By turning this part from below, the user of a hand coffee grinder sets how fine it grinds. It screws on the shaft's M5 × 0.8 thread and carries a driver 19 mm across that presses down with 9 to 13 N and has four round bumps, of 4 mm radius and 0.2 mm high, 7 mm from the axis; above the thread the shaft has a 5 mm square, 6.9 mm over its corners, which reaches up to 2.5 mm below the part's top face. Each step may change the grinding gap by at most 0.05 mm, where 1 mm of height changes it by 0.34 mm; the grounds fall past in a ring 27.5 mm across, the part is unscrewed with bare fingers for every wash, and 40,000 are needed a year.

A step of 0.05 mm in the gap allows 0.05 / 0.34 = 0.147 mm of height. Eight notches on the 0.8 mm pitch give 0.1 mm, or 0.034 mm in the gap; four would be too coarse. The notches follow the bumps' 4 mm radius and are 0.05 mm deeper, so the driver sits on the flat face.

Acetal slides well and doesn't mind water. A plastic thread would wear with so much unscrewing, so a bought high M5 nut is moulded in, 5 mm below the top. Above it a relief 7.5 mm across and 3.5 mm deep clears the shaft's square.

The disc is 22 mm across, inside the ring of falling grounds, and 2.5 mm thick. Under it a 12.5 mm boss surrounds the nut, with four wings 2 mm thick and 20 mm across for the fingers. Boss and wings taper downward to leave the mould.

CAD program (OpenSCAD, mm):

```openscad
// Dial.

$fn = 96;

clicks = 8;
click_r = 7;
bump_r = 4;
bump_h = 0.2;
dial_d = 22;
dial_disc = 2.5;
dial_h = 11.5;
dial_boss = 12.5;
wings = 4;
wing_t = 2;
dial_hole = 5.5;
dial_relief_d = 7.5;
dial_relief = 3.5;  // the relief clears the shaft's square
nut_seat = 5;
nut_af = 8;  // ISO 4033 M5 high nut
nut_h = 5.1;
slip = 0.05;
draft = 0.6;
root_r = 0.6;
eps = 0.01;

// the corners between boss and wings are rounded in the profile
corner_r = 1;
tip_x = (dial_d - 2 - wing_t) / 2;
corner_y = wing_t / 2 + corner_r;
corner_x = sqrt(pow(dial_boss / 2 + corner_r, 2) - pow(corner_y, 2));
corner_a = atan2(corner_y, corner_x);

// The point p of the first wing, turned to wing i.
function on_wing(i, p) =
    let (a = 360 * i / wings)
    [p.x * cos(a) - p.y * sin(a), p.x * sin(a) + p.y * cos(a)];

// Points on an arc about c from angle a to b; a negative r makes it hollow.
function arc(c, r, a, b, steps, skip = 0) =
    [for (j = [skip : steps - skip])
        let (t = a + (b - a) * j / steps)
        c + r * [cos(t), sin(t)]];

// The outline of the grip, grown by d.
function outline(d) =
    [for (i = [0 : wings - 1])
        for (p = concat(
            arc([corner_x, -corner_y], d - corner_r, -corner_a, -90, 12),
            arc([tip_x, 0], wing_t / 2 + d, -90, 90, 24),
            arc([corner_x, corner_y], d - corner_r, 90, corner_a, 12),
            arc([0, 0], dial_boss / 2 + d, corner_a, 360 / wings - corner_a, 16, skip = 1)
        )) on_wing(i, p)];

module grip() {
    grip_h = dial_h - dial_disc;

    // the foot of the grip, inside the rim of the disc
    root_x = root_r * (1 - sin(draft)) / cos(draft);
    root_steps = 12;

    // growth of the outline and depth below the disc
    levels = concat(
        [[root_x, -eps]],
        [for (k = [0 : root_steps])
            let (t = (90 - draft) * k / root_steps)
            [root_x - root_r * sin(t), root_r * (1 - cos(t))]],
        [[-grip_h * tan(draft), grip_h]]
    );
    n = len(outline(0));
    last = len(levels) - 1;

    polyhedron(
        points = [for (l = levels) for (p = outline(l[0])) [p.x, p.y, -dial_disc - l[1]]],
        faces = concat(
            [[for (j = [n - 1 : -1 : 0]) j]],
            [for (k = [0 : last - 1]) for (j = [0 : n - 1])
                let (m = (j + 1) % n)
                [k * n + j, k * n + m, (k + 1) * n + m, (k + 1) * n + j]],
            [[for (j = [0 : n - 1]) last * n + j]]
        ),
        convexity = 6
    );
}

// the room of the nut, which is moulded in
module nut() {
    translate([0, 0, -nut_seat - nut_h])
        cylinder(d = nut_af / cos(30), h = nut_h, $fn = 6);
}

module bore() {
    translate([0, 0, -dial_h - eps])
        cylinder(d = dial_hole, h = dial_h + 2 * eps);
    translate([0, 0, -dial_relief])
        cylinder(d = dial_relief_d, h = dial_relief + eps);
}

module bumps() {
    for (i = [0 : clicks - 1])
        rotate([0, 0, 360 * i / clicks])
            translate([click_r, 0, bump_r - bump_h - slip])
                sphere(r = bump_r);
}

difference() {
    union() {
        translate([0, 0, -dial_disc])
            cylinder(d = dial_d, h = dial_disc);
        grip();
    }
    nut();
    bore();
    bumps();
}
```
